In a gas valve, two diaphragm foils, 0.24 mm thick together, lie with their rim on a steel lip from 24.5 to 26.5 mm diameter, inside a 26.5 mm pocket. Design the piece that clamps this rim gas-tight, metal to metal, and guides the moving parts. Heights are from the foils' top at the rim. A nut with an M16 × 1 through-thread presses on it from above, its end face at 4.5 mm, with 10 kN, and its turning must not twist the foils. The foils dome up by 0.7 mm. On them rides a button: a 14 mm foot reaching 1.8 mm when open, and an 8.9 mm shank reaching 5.6; a 4.9 mm push rod stands on that. Another part begins at 9.7. It runs at 200 °C; 800 are made a year.

To seal metal on metal, the 10 kN is gathered on a narrow ridge from 24.8 to 25.4 mm diameter. Its 23.7 mm² carry about 420 MPa, which would flatten a ridge of soft stainless steel. Hence aged 17-4PH, turned, with the ridge lapped flat after ageing.

The nut bears only on a raised ring of 20 mm diameter. Its friction acts at about 9 mm radius, the ridge's at 12.5, so the nut slips first and the bonnet and foils stand still.

Inside the ridge the underside is hollowed to a cone, 0.95 deep at 14.3 mm diameter, so the foils can dome without touching. A 14.3 mm recess, 2.6 deep, leaves 0.8 over the open button's foot. Above it a 9 mm bore to 6.5 guides the shank, and a 5.1 mm hole passes the rod. A 14.5 mm hub inside the nut's thread gives these bores their length and stops at 9.0. The outside, 26.4, centres in the pocket.

CAD program (build123d, mm):

```python
"""Bonnet. Its narrow ridge beds the foils on the body's lip. The nut slips on a small shoulder, so that the bonnet stands still."""

from build123d import *

BREAK = 0.3
PLAY = 0.1
CLEAR = 0.3
POCKET_D = 26.5
BONNET_T, BONNET_H, BONNET_HUB, BONNET_HOLLOW, BUTTON_ROOM = 4.5, 9, 14.5, 0.95, 6.5
RIDGE, RIDGE_H, THRUST_D, THRUST_H = (24.8, 25.4), 0.3, 20, 0.5
BUTTON_D = 9
STEM_D = 5
FOOT_D = 14
FOOT_ROOM = 2.6
UP = (Align.CENTER, Align.CENTER, Align.MIN)


def rod(d, z0, z1, mode=Mode.ADD):
    with Locations((0, 0, z0)):
        Cylinder(d / 2, z1 - z0, align=UP, mode=mode)


def bore(d, z0, z1):
    rod(d, z0, z1, Mode.SUBTRACT)


def turned(*points, mode=Mode.ADD):
    """Revolves a half section, given as (diameter, z)."""
    with BuildSketch(Plane.XZ) as half:
        Polygon(*[(d / 2, z) for d, z in points], align=None)
    revolve(half.sketch.faces(), Axis.Z, mode=mode)


def rims(piece, *places):
    """The circular edges at each (diameter, z)."""
    return [e for e in piece.edges().filter_by(GeomType.CIRCLE)
            if any(abs(2 * e.radius - d) + abs(e.arc_center.Z - z) < 0.001 for d, z in places)]


outside, rim, room = POCKET_D - PLAY, BONNET_T - THRUST_H, FOOT_D + CLEAR
with BuildPart() as bonnet:
    turned((0, 0), (RIDGE[1], 0), (outside, RIDGE_H), (outside, rim), (0, rim))
    rod(THRUST_D, rim, BONNET_T)
    rod(BONNET_HUB, BONNET_T, BONNET_H)
    chamfer(rims(bonnet, (outside, rim), (BONNET_HUB, BONNET_H)), BREAK)
    turned((0, 0), (RIDGE[0], 0), (room, BONNET_HOLLOW), (room, FOOT_ROOM), (0, FOOT_ROOM), mode=Mode.SUBTRACT)
    bore(BUTTON_D, 0, BUTTON_ROOM)
    bore(STEM_D + PLAY, 0, BONNET_H)

result = bonnet.part
```
